This rod carries an air cylinder's thrust from the piston to the customer's load. Take the piston's front face as datum.

- Customer's end: 123.5 mm ahead, with an M8 female thread 16 mm deep and a grip for a 10 mm spanner. With the rod in, only 6 mm stand outside the cap, and the grip must stay clear of the wiper there.
- Bush: 12.02 mm bore. A polyurethane seal with an 11.4 mm lip is pushed over the customer's end at assembly.
- Piston: aluminium, 8 mm long, bore 9 mm, sealed to the rod by a 6.5 x 1.5 O-ring. Behind it come a 1.5 mm plate with an 8.2 mm hole and an M8 nut, 6.8 mm high, that clamps with 8 kN.
- Free room behind the plate: 11 mm.
- Loads: 804 N of thrust, 2.3 kN of pull at landings, and a stray 20 N sideways, 112 mm from the bush.
- Indoor air, no oil. 20,000 a year.

Cold-drawn 303 stainless bar resists rust without plating and machines well. It is centreless ground, turned at both ends, milled and polished. At 11.96 mm it has 0.06 mm of play in the bush.

A shoulder at the datum takes the piston. Behind it an 8.97 mm seat, 6 mm long, centres the piston and carries the O-ring in a 6.6 mm groove, which squeezes it by about 20%. Then come a relief and the M8 stud, which ends 9 mm behind the plate. The relief, 6.4 mm across, is the weakest section: 8,000 / 32.2 = 250 MPa, so the bar's cold-drawn strength is needed.

At the customer's end, four flats are 3.3 mm long. They run out in 30-degree ramps and finish 5 mm from the end, 1 mm outside the cap with the rod in. Flats of 4 mm would finish 5.7 mm from the end, which is too far at a hard landing: the cushion gives about 0.7 mm, and the ramps would then run 0.3 mm past the wiper's edge, which lies 0.1 mm inside the cap. At 3.3 mm they stay clear of the wiper even at the full 1 mm of overrun. The end has a ramp of the same angle, which lifts the seal's lip at assembly.

The part in build123d (millimetres):

```python
"""Piston rod. The shoulder that the piston bears on is z = 0."""

import math
from build123d import *

STROKE = 100
TRAVEL = STROKE + 0.5  # from cushion to cushion: the stroke is held to +1.5/-0
BODY_L = 44 + STROKE  # ISO 21287 ZA
ROD_OUT = 6  # within ISO 21287 WH
OVERRUN = 1  # beyond each end of the stroke, until the piston's metal rim meets the spigot; a cushion gives about 0.7 under 0.4 J and 10 bar
CAP_L = 15
BARREL_L = BODY_L - 2 * CAP_L
BREAK = 0.2  # on the mouths of holes
LEAD = 0.3  # lead-in of fits
SPIGOT_L = 2.5
RECESS_Z = 13.5
DRILL_POINT = 140
CUSHION_L = 3.5
PISTON_BORE = 9
RIM_L = BARREL_L - TRAVEL - 2 * (SPIGOT_L + OVERRUN)
BOSS_L = CAP_L + SPIGOT_L + OVERRUN - RECESS_Z - CUSHION_L
PISTON_L = RIM_L + BOSS_L
PLATE_T = BOSS_L
NUT_THREAD = 8
ROD_D, ROD_PLAY = 12, 0.04
ROD_THREAD = 8
ROD_THREAD_L = 16
ROD_DRILL, ROD_DRILL_L = 6.8, 20
ROD_AF, ROD_FLAT_L, ROD_CHAMFER = 10, 3.3, 0.5  # the flats' ramps stay clear of the wiper even at full overrun
RAMP = 30  # the rod's end and the run-out of its flats lift the seal's lips at this angle
SEAT_D, SEAT_L = PISTON_BORE - 0.03, 6
ROD_GROOVE_D, ROD_GROOVE_W, ROD_GROOVE_AT = 6.6, 2, 3  # squeezes the O-ring by about 20%
RELIEF_D, RELIEF_L = 6.4, 2.5
STUD_L, STUD_CHAMFER = 18.5, 0.8
PLATE_Y = RECESS_Z + CUSHION_L
PISTON_Y = PLATE_Y + PLATE_T
SHOULDER_Y = PISTON_Y + PISTON_L
ROD_L = BODY_L + ROD_OUT - SHOULDER_Y


def half_section(*corners):
    """A sketch of (radius, z) corners, to revolve about Z."""
    with BuildSketch(Plane.XZ) as sketch:
        with BuildLine():
            Polyline(*corners, close=True)
        make_face()
    return sketch.sketch


def point_length(d):
    """Length of a drill's point."""
    return d / 2 / math.tan(math.radians(DRILL_POINT / 2))


def ramp_length(rise):
    """Length of a ramp that lifts a seal's lip."""
    return rise / math.tan(math.radians(RAMP))


r, seat, stud = (ROD_D - ROD_PLAY) / 2, SEAT_D / 2, NUT_THREAD / 2
groove_top, groove_bottom, thread_top = -ROD_GROOVE_AT + ROD_GROOVE_W / 2, -ROD_GROOVE_AT - ROD_GROOVE_W / 2, -SEAT_L - RELIEF_L
shaft = half_section((0, ROD_L), (r - ROD_CHAMFER, ROD_L), (r, ROD_L - ramp_length(ROD_CHAMFER)), (r, 0), (seat, 0),
                     (seat, groove_top), (ROD_GROOVE_D / 2, groove_top), (ROD_GROOVE_D / 2, groove_bottom), (seat, groove_bottom),
                     (seat, LEAD - SEAT_L), (seat - LEAD, -SEAT_L), (RELIEF_D / 2, -SEAT_L), (RELIEF_D / 2, thread_top), (stud, thread_top),
                     (stud, STUD_CHAMFER - STUD_L), (stud - STUD_CHAMFER, -STUD_L), (0, -STUD_L))
core = half_section((0, ROD_L), (ROD_DRILL / 2, ROD_L), (ROD_DRILL / 2, ROD_L - ROD_DRILL_L), (0, ROD_L - ROD_DRILL_L - point_length(ROD_DRILL)))
flat = half_section((ROD_AF / 2, ROD_L), (ROD_AF / 2, ROD_L - ROD_FLAT_L), (ROD_D, ROD_L - ROD_FLAT_L - ramp_length(ROD_D - ROD_AF / 2)), (ROD_D, ROD_L))
with BuildPart() as rod:
    revolve(shaft, Axis.Z)
    revolve(core, Axis.Z, mode=Mode.SUBTRACT)
    with Locations((0, 0, ROD_L)):
        CounterSinkHole(ROD_THREAD / 2, ROD_THREAD / 2 + BREAK, ROD_THREAD_L, 90)
    # four spanner flats that run out in ramps
    for side in (0, 90, 180, 270):
        extrude(Rot(Z=side) * flat, ROD_D / 2, both=True, mode=Mode.SUBTRACT)

result = rod.part
```
